We need four bearing housings a year for the hips of a walking character. Each screws under a flat deck on a 38 mm square round the turning axis. It holds two ball bearings, 32 mm outside and 7 mm wide, stacked with their upper face 15.4 mm below the deck. A 23 mm horn turns on top of the inner rings.

The servo that drives the horn hangs in from above, output down. Its ears rest level with the deck's underside, with four holes on 49.5 x 10 mm centred 10.1 mm behind the axis. Its 40.4 x 20 mm case reaches 7.5 mm below that level and its output collar 9.1 mm. A retaining ring closes the bearings from below, screwed on the same 38 mm square. Deck and servo are held by 3.5 mm tapping screws and the ring by 2.9 mm ones, which reach at most 10.6 mm into the housing. With all the weight on one leg the bearings see 3.0 N m of tilt, and the servo reacts with up to 2.26 N m.

Servo and bearings must share one axis, so a single body holds both. I print it in PETG, top down, with supports only in the servo's pocket, and then bore the bearing seat to size.

The stack sets the height: 14 mm of bearings and 15.4 mm above them make 29.4 mm. The barrel is 40 mm in diameter, which leaves a 4 mm wall round the seat. The 3.0 N m of tilt over 7 mm between bearing centres is about 430 N, or 2 MPa on the seat.

A shoulder of 29 mm bore carries the outer ring only. Above it a 24 mm bore gives the horn 0.5 mm all round. The pocket is 9.6 mm deep and clears the servo's collar by 0.5 mm. A 13 mm thick tail at the rear reaches under the far ear. Four lobes take deck screws from above and retainer screws from below.

The model, in build123d:

```python
"""Hip housing. z = 0 is its lower face, on the turning axis; the deck lies on its top, z = 29.4, and the rear is toward +y."""

import math
from build123d import *

EDGE, PLAY = 0.5, 0.3  # the bearing seat's lead-in and the gap round the horn; room round the servo's case
SERVO_L = 40.4
SERVO_W = 20
SERVO_AXIS = 10.1
EAR_T = 2.5
EAR_PITCH = (49.5, 10)
SPLINE_TOP = 15.4
DISC_D = 23
DISC_FLOOR = 2.1
BEARING_D = 32
BEARING_W = 7
OUTER_SHOULDER = 29
SERVO_POCKET, SPLINE_FLOAT = 9.6, 0.4  # the spline floats in its horn, so that the bearings carry the weight
BARREL_D = 40
LOBE_D = 8.5
HOUSING_SCREWS = 38
HOUSING_TAIL = (41, 13)
PILOT = 3
PILOT_DEEP = 11.5
SMALL_PILOT = 2.5
SERVO_MID = SERVO_AXIS - SERVO_L / 2
EAR_HOLES = [(SERVO_MID + u * EAR_PITCH[0] / 2, v * EAR_PITCH[1] / 2) for u in (-1, 1) for v in (-1, 1)]
HOUSING_H = 2 * BEARING_W + DISC_FLOOR + SPLINE_FLOAT + SPLINE_TOP - EAR_T
HOUSING_HOLES = [(u * HOUSING_SCREWS / 2, v * HOUSING_SCREWS / 2) for u in (-1, 1) for v in (-1, 1)]
HOUSING_PILOTS = HOUSING_HOLES + [(v, -u) for u, v in EAR_HOLES]
DOWN = (Align.CENTER, Align.CENTER, Align.MAX)


def housing_outline():
    with BuildSketch() as outline:
        Circle(BARREL_D / 2)
        for turn in (45, -45):
            SlotCenterToCenter(HOUSING_SCREWS * math.sqrt(2), LOBE_D, rotation=turn)
    return outline.sketch


tail_l, tail_h = HOUSING_TAIL
with BuildPart() as housing:
    extrude(housing_outline(), amount=HOUSING_H)
    with BuildSketch(Plane.XY.offset(HOUSING_H)):
        RectangleRounded(HOUSING_SCREWS, tail_l, 8, align=(Align.CENTER, Align.MIN))
    extrude(amount=-tail_h)
    with Locations(Rot(180, 0, 0)):
        CounterSinkHole(BEARING_D / 2, BEARING_D / 2 + EDGE, 2 * BEARING_W, 90)
    Hole(OUTER_SHOULDER / 2, 2 * BEARING_W + 0.6)
    Hole(DISC_D / 2 + EDGE)
    with Locations((0, -SERVO_MID, HOUSING_H)):
        Box(SERVO_W + 2 * PLAY, SERVO_L + 2 * PLAY, SERVO_POCKET, align=DOWN, mode=Mode.SUBTRACT)
    with Locations(*[(x, y, HOUSING_H) for x, y in HOUSING_PILOTS]):
        Hole(PILOT / 2, PILOT_DEEP)
    with Locations(*HOUSING_HOLES):
        Hole(SMALL_PILOT / 2, PILOT_DEEP)

result = housing.part
```
